A linear axis stops its carriage on urethane buffers, 30 mm in diameter, and at one end each buffer has to stand 30 mm off the aluminium housing behind it. The post between them meets an M8 thread, 16 mm deep, in the housing's face and the buffer's own M8 stud, 14 mm long, on the same axis; it passes on 3.3 kN of push in a hard stop and should stay within the buffer's diameter. We use 800 a year, in a closed, dry body.

The load is pure compression, so what matters is the face on the aluminium and a way to tighten the post. Hexagon bar, 22 mm across flats, gives both: a spanner fits it, its corners measure 25.4 mm and stay behind the buffer, and about 370 mm² bears on the housing, or 3,300 / 370 = 9 MPa.

The bar is free-cutting steel, sawn and turned at both ends, then zinc plated. One end becomes an M8 stud 14 mm long. A relief of 6.2 mm diameter at its root lets the shoulder seat flat, so the push goes into the face and not into the thread. The other end is tapped M8, 16 mm deep, 2 mm more than the buffer's stud needs.

The part in OpenSCAD (millimetres):

```openscad
// Idle buffer post. Stands a buffer off the idle housing, to the end of the overtravel

$fn = 96;

LENGTH = 860;
STROKE = 450;
OVERTRAVEL = 8;
TABLE_X = 670;
CARRIAGE_L = 200;
HOUSING_T = 42;
POST_AF = 22;
BUFFER_L = LENGTH - HOUSING_T - (TABLE_X + OVERTRAVEL + CARRIAGE_L / 2);
POST_L = TABLE_X - STROKE - OVERTRAVEL - CARRIAGE_L / 2 - HOUSING_T - BUFFER_L;
STUD_D = 8;
STUD_L = 14;
POST_RELIEF_D = 6.2;
POST_RELIEF_W = 2.65;
PITCH = 1.25;
eps = 0.01;

// A blind tapped hole, down from z = 0. Threads are plain, at the major diameter.
module tapped(d, depth, pitch) {
    core = round((d - pitch + 0.01) * 10) / 10;  // the drill
    drilled = depth + 1.6 * pitch;               // depth of its full diameter
    rotate_extrude()
        polygon([
            [0, eps],
            [d / 2, eps],
            [d / 2, -depth],
            [core / 2, -depth],
            [core / 2, -drilled],
            [0, -drilled - core / 2 / tan(59)]
        ]);
}

module stud() {
    r = STUD_D / 2;
    rotate_extrude()
        polygon([
            [0, eps],
            [POST_RELIEF_D / 2, eps],
            [POST_RELIEF_D / 2, -POST_RELIEF_W],
            [r, -POST_RELIEF_W],
            [r, 1 - STUD_L],
            [r - 1, -STUD_L],
            [0, -STUD_L]
        ]);
}

module post() {
    difference() {
        union() {
            cylinder(r = POST_AF / 2 / cos(30), h = POST_L, $fn = 6);
            stud();
        }
        translate([0, 0, POST_L])
            tapped(STUD_D, STUD_L + 2, PITCH);
    }
}

post();
```
